Near wall of a small winch under a drone; it must come off without pulling the drum's bearing. Datum: drum axis (x aft, z up) and the frame's face, outward positive.

Bearing 13 mm, from 0.2 to 5.2, then a wave washer to 6. Encoder spacer on a face at 6, M2 at (8, 8), (−8, −8). Dock switch, same face, M2 at (−24.75, −24.8), (−18.25, −24.8).

3 mm pins: lever pivot (−27.5, −19), fixed here; frame dowel (18.5, 19); removable hinge pin (1.5, −26.5). Frame threads M2.5: (−34.5, 13.5), (22, 14), (11, −22), (−10, −25.5). Hall sleeve 4 mm at (−23.45, 7).

From above, M3 screws: x −34 and −14, 6 out, seat z 25.5; x 11.5, 7.5 out, z 23.5. The rope's knot must be reachable at (7.5, −7.5).

The wall closes the frame's side within these corners: (−34, −30), (10.5, −30), (25.5, −10.5), (25.5, 18), (20, 23.5), (−10, 23.5), (−10, 25.5), (−38, 25.5), (−38, 9.5), (−34, 9.5). The two inner corners, (−10, 23.5) and (−34, 9.5), are filled to a radius of 1.6.

Loads: bearing 90 N, pivot 55 N. Wet. 500 yearly.

Most of this wall carries little, so it is a 2.5 mm web that thickens only where something seats. It is milled from 6061, tumbled and anodised.

Round the bearing, and under the switch and lever pivot, pads rise to 6 mm. The bearing's seat is one straight bore of 13.01 mm right through. The plate therefore slides off and leaves the bearing on its shaft. It also lets the wave washer lie behind the bearing, against whatever closes the bore.

The M3 screws come from above, so three lugs 8 mm wide and 11 mm thick give them at least 6.5 mm of thread.

The three pins get three fits. The pivot pin is pressed into 2.98 mm, the dowel slides in 3.02 mm, and the hinge pin passes freely through 3.1 mm. Pivot and dowel lie 60 mm apart and locate the plate, so its four screws can have 2.7 mm holes. A 5 mm window bares the knot.

The part in CadQuery (millimetres):

```python
"""Side plate. It slides off the drum's bearing, which stays on its shaft.

Here the drum's axis lies at x = 23, z = 187 and the frame's face at y = -13.5; outward is -y.
"""

import cadquery as cq

WALL = 2
TOP_Z = 215
RAIL_FLANGE_T = 2.5
RAIL_Z = TOP_Z - RAIL_FLANGE_T
RAIL_SCREWS_X, RAIL_SCREWS_Y = (-45, -11, 9), 19.5
FRAME_STAY = (34.5, 21)  # the rearmost screw from above: x, and its distance from y = 0
PLINTH_X = (-15, 13)  # between these x, frame and plate stand 2 mm higher
FRAME_TOP_Z = RAIL_Z - WALL
DRUM_X, DRUM_Z = 23, 187
FRAME_Y = (-13.5, 24.5)
FRAME_UNDER_Z, FRONT_X = 157, -11
FRAME_REAR = [(33.5, FRAME_UNDER_Z), (48.5, 176.5), (48.5, 205), (43, FRAME_TOP_Z)]
BROW_Z = 196.5
PAD_Y = -19.5
PLATE_WEB_Y, PLATE_LUG_Y, PLATE_LUG_Z, PLATE_LUG_W, SWITCH_PAD = -16, -24.5, 204, 8, (-8, 17, 14.3)  # the pad's front, length, height
PLATE_SCREWS = [(-11.5, 200.5), (45, 201), (34, 165), (13, 161.5)]
PLATE_DOWEL = (41.5, 206)  # with the lever's pivot it locates the side plate
LEAD_IN = 0.3
LUG_TAP = 10
DRUM_SEAT = 13.01
SCREW_HOLE = 2.7
PIN_HOLE = 2.98
ENCODER_SIZE = 23
ENCODER_PITCH = 16
PIVOT = (-4.5, 168)
MAGNET = (-2.25, 194)
HALL, HALL_HOLE = (MAGNET[0] + 1.8, MAGNET[1]), 4.1  # a slack rope swings the magnet off it
PIVOT_HOLE = 3.1
DOWEL_HOLE = 3.02
DOCK_HINGE = (24.5, 160.5)
SWITCH_X = 1.5
SWITCH_Z = 162.2
SWITCH_PITCH = 6.5
KNOT_WINDOW, KNOT_WINDOW_D = (DRUM_X + 7.5, DRUM_Z - 7.5), 5  # in the side plate, under the encoder's spacer: the rope is knotted through it


def across(y):
    """A workplane for (x, z) at y; it faces -y."""
    return cq.Workplane("XZ", origin=(0, y, 0))


def drill(body, points, d):
    """Holes right through the plate, from outside inward."""
    return body.copyWorkplane(across(PLATE_LUG_Y)).pushPoints(points).hole(d)


def frame_outline(front_foot):
    front, back = PLINTH_X
    return [*front_foot, *FRAME_REAR, (back, FRAME_TOP_Z), (back, RAIL_Z), (front, RAIL_Z), (front, BROW_Z), (FRONT_X, BROW_Z)]


def top_screws(side):
    """Where screws come down into the frame (1) or the side plate (-1): x, y and the height of the face."""
    return [*((x, side * RAIL_SCREWS_Y, RAIL_Z) for x in RAIL_SCREWS_X[1:]), (FRAME_STAY[0], side * FRAME_STAY[1], FRAME_TOP_Z)]


def encoder_screws():
    half = ENCODER_PITCH / 2
    return [(DRUM_X + half, DRUM_Z + half), (DRUM_X - half, DRUM_Z - half)]


def switch_screws():
    return [(SWITCH_X + side * SWITCH_PITCH / 2, SWITCH_Z) for side in (-1, 1)]


def plate_pin_holes():
    return [(PIVOT, PIN_HOLE), (PLATE_DOWEL, DOWEL_HOLE), (DOCK_HINGE, PIVOT_HOLE)]


near = FRAME_Y[0]
inner_corners = ((FRONT_X, BROW_Z), (PLINTH_X[1], FRAME_TOP_Z))
plate = (
    across(near)
    .polyline(frame_outline([(FRONT_X, FRAME_UNDER_Z)]))
    .close()
    .extrude(near - PLATE_WEB_Y)
    .edges("|Y")
    .filter(lambda e: (round(e.Center().x), round(e.Center().z, 1)) in inner_corners)
    .fillet(1.6)
)

# lugs that take the screws from above
for x, _, top in top_screws(-1):
    lug = (
        across(near)
        .center(x, (PLATE_LUG_Z + top) / 2)
        .rect(PLATE_LUG_W, top - PLATE_LUG_Z)
        .extrude(near - PLATE_LUG_Y)
    )
    plate = plate.union(lug)

# pads for bearing, encoder, dock switch and pivot pin
encoder_pad = (
    across(near)
    .center(DRUM_X, DRUM_Z)
    .rect(ENCODER_SIZE, ENCODER_SIZE - 1.5)
    .extrude(near - PAD_Y)
    .edges("|Y")
    .fillet(3)
)
switch_pad = (
    across(near)
    .center(SWITCH_PAD[0], FRAME_UNDER_Z)
    .rect(*SWITCH_PAD[1:], centered=False)
    .extrude(near - PAD_Y)
)
plate = plate.union(encoder_pad).union(switch_pad)

# bearing seat and pin holes, with a lead-in on the frame's side
for at, d in [((DRUM_X, DRUM_Z), DRUM_SEAT), *plate_pin_holes()]:
    plate = drill(plate, [at], d)
plate = plate.faces(">Y").edges("%CIRCLE").filter(lambda e: e.IsClosed()).chamfer(LEAD_IN)

plate = drill(plate, [KNOT_WINDOW], KNOT_WINDOW_D)
plate = drill(plate, [HALL], HALL_HOLE)
plate = drill(plate, PLATE_SCREWS, SCREW_HOLE)
plate = drill(plate, encoder_screws() + switch_screws(), 2)

for at in top_screws(-1):
    plate = plate.copyWorkplane(cq.Workplane("XY", origin=at)).hole(3, LUG_TAP)

result = plate
```
